A track wheel turns on two ball bearings round a fixed 5 mm axle, screwed between two 2 mm side plates. One end of the axle has its own shoulder. The other end must be plain, so that it can slide through the bearings; this part goes there.

Measured from the bearing's outer face toward the side plate:
- The side plate is at 3.0 mm.
- The axle, 4.99 mm across, ends at 1.8 mm.
- An M3 screw comes through the plate on the axle's centre line and into the axle's end. Its hole in the plate is 3.2 mm across. At 6 of a vehicle's 18 wheels, which slide to tension the tracks, it is a slot 3.2 mm wide and over 10 mm long.

Requirements:
- Give the axle's end a broad seat on the plate.
- Leave some end play, because the wheel's hub length varies by a few tenths.
- Touch only the bearing's inner ring, which is 8.5 mm across.
- Work in mud and wet grass.
- Quantity: 36 a year.

Screwed straight to the plate, the axle's end would bear on a ring of only some 7 mm². A cup over the end widens that. At 8 mm outside with a 3.4 mm screw hole, its floor bears on 41 mm² round a plain hole. Where a slot runs right across it, 25 mm² is left, against 2.5 mm² for the bare axle. The 8 mm also keeps it within the bearing's inner ring.

The lengths follow from the gap. The axle stops 1.2 mm short of the plate, so the floor is 1.2 mm thick and is clamped between them. The whole cup is 2.6 mm long in a 3.0 mm gap, which leaves 0.4 mm of end play for the hub.

The pocket is 5.1 mm across and 1.4 deep. It slips over the 4.99 mm axle by hand and stays centred on it.

Every face is round about one axis, so it is turned from 6061-T6 bar, which stands up to wet ground without a coating.

The part in CadQuery (millimetres):

```python
"""Wheel collar. z = 0 is its open rim, 0.4 from the bearing's outer face; +z points to the side plate."""

import cadquery as cq

M3_CLEAR = 3.4
AXLE_D = 5
AXLE_COLLAR_D = 8
COLLAR_PLAY = 0.1
AXLE_COLLAR_L = 3
CUP_FLOOR, WHEEL_PLAY = 1.2, 0.4  # the loose collar is a cup over the axle's end; its play outlasts a printed hub's tolerance
axle_d = AXLE_D
d = AXLE_COLLAR_D
hole = M3_CLEAR

collar = (
    cq.Workplane("XY")
    .circle(d / 2)
    .circle(hole / 2)
    .extrude(AXLE_COLLAR_L - WHEEL_PLAY)
    .cut(cq.Workplane("XY").circle((axle_d + COLLAR_PLAY) / 2).extrude(AXLE_COLLAR_L - WHEEL_PLAY - CUP_FLOOR))
)

result = collar
```
